- Closes the rear of a test rover's electronics box and carries its controls. One a year.
- It covers the end of a frame 736 wide and 314 high, between the floor and a lid that goes on last. The side walls stop at its inner face, so nothing bounds it sideways. Datum: its centre, x right, y up, seen from outside; all in mm.
- Frame behind it, M4 threads: y ±143 at x 0, ±158, ±318, ±335; x ±354 at y 0, ±129.
- Controls with 22 mm necks (22.3 holes): emergency stop (-77, 104); lamps (±124, 23); sockets (±124, -73), (±262, -73), (-262, 3).
- Toggle switches, 12 mm necks: (±68, -75). Aerial sockets, 6.35 mm: (±215, 77), (±312, 77).
- Radio receiver: M4 at (38, 111) and (98, 111). Its lead passes a grommet for a 16 mm hole at (-6, 111).
- A hand strikes the stop with about 100 N.
- Dusty sand hall. Hands touch the edges. Our deburring tumbler takes only 300 mm.

This is a flat plate with 37 holes, so I laser-cut it from 2 mm 5052 sheet. The cutter makes every hole in one run, and the layout costs nothing extra. No bends are needed, because the frame supports all four edges.

The frame screws get 4.5 mm holes, which take up small errors in the tapped rails. The receiver's two screws get the same. Toggles have 12.2 mm holes and aerials 6.5 mm, close enough for their nuts to cover.

The emergency stop lies 39 mm below the upper row of screws, so the blow lands where the sheet is well supported rather than in the soft middle.

At 736 mm the panel doesn't fit the tumbler. A 0.3 mm chamfer round both faces, cut on a router, takes the sharpness off the outline instead. The corners have a 1 mm radius.

The model, in FreeCAD:

```python
"""Rear panel."""

import FreeCAD as App
import Part
from FreeCAD import Vector

BOX_W = 740
BOX_H = 320
BOX_Z = 506
SIDES = (-1, 1)
EDGE_BREAK = 0.3  # the chamfer on cut edges that a hand meets
CLEAR = {3: 3.4, 4: 4.5, 5: 5.5, 6: 6.6, 8: 9}


def both(*values):
    return sorted({s * v for v in values for s in SIDES})


SHEET, FLOOR_T = 2, 4
DECK_Z, LID_Z = BOX_Z + FLOOR_T, BOX_Z + BOX_H - SHEET
INNER_W = BOX_W - 2 * SHEET
WALL_H = LID_Z - DECK_Z
GAUGE = 14
CROSS_WALL_AT = both(0, 158, 318, 335)
POST_AT = both(0, 129)
RAIL_V = WALL_H / 2 - GAUGE
END_BENCH = [(u, RAIL_V) for u in CROSS_WALL_AT]
END_SCREWS = END_BENCH + [(u, -RAIL_V) for u in CROSS_WALL_AT] + [(s * (INNER_W / 2 - GAUGE), v) for v in POST_AT for s in SIDES]
PANEL_HOLE, TOGGLE_HOLE, AERIAL_HOLE, LEAD_HOLE = 22.3, 12.2, 6.5, 16  # 22.3: IEC 60947-5-1
WHITE_AERIALS, DARK_AERIALS = [(-312, 77), (-215, 77)], [(215, 77), (312, 77)]
STOP_AT, AMBER_AT, GREEN_AT, LEAD_AT = (-77, 104), (-124, 23), (124, 23), (-6, 111)
DATA_SOCKETS, POWER_SOCKETS, TOGGLES = [(-262, 3), (-262, -73), (262, -73)], [(-124, -73), (124, -73)], [(-68, -75), (68, -75)]
RECEIVER_AT = (68, 111)
RECEIVER_SCREWS = [(RECEIVER_AT[0] + s * 30, RECEIVER_AT[1]) for s in SIDES]
PANEL_PARTS = [STOP_AT, AMBER_AT, GREEN_AT, *DATA_SOCKETS, *POWER_SOCKETS]


def outlines(part):
    """The outer edges of a piece's first and last face along Z."""
    faces = sorted(part.Faces, key=lambda f: f.CenterOfMass.z)
    return faces[0].OuterWire.Edges + faces[-1].OuterWire.Edges


def holed(width, height, holes):
    """A flat blank; holes: {diameter: points}."""
    blank = Part.makeBox(width, height, SHEET, Vector(-width / 2, -height / 2, 0))
    blank = blank.makeFillet(1, [e for e in blank.Edges if e.BoundBox.ZLength > SHEET / 2])
    drills = [Part.makeCylinder(d / 2, SHEET + 2, Vector(x, y, -1)) for d, spots in holes.items() for x, y in spots]
    return blank.cut(drills)


REAR_HOLES = {CLEAR[4]: END_SCREWS + RECEIVER_SCREWS, PANEL_HOLE: PANEL_PARTS, TOGGLE_HOLE: TOGGLES, AERIAL_HOLE: WHITE_AERIALS + DARK_AERIALS, LEAD_HOLE: [LEAD_AT]}
width = INNER_W
height = WALL_H
holes = REAR_HOLES

part = holed(width, height, holes)
result = part.makeChamfer(EDGE_BREAK, outlines(part))
Part.show(result)
```
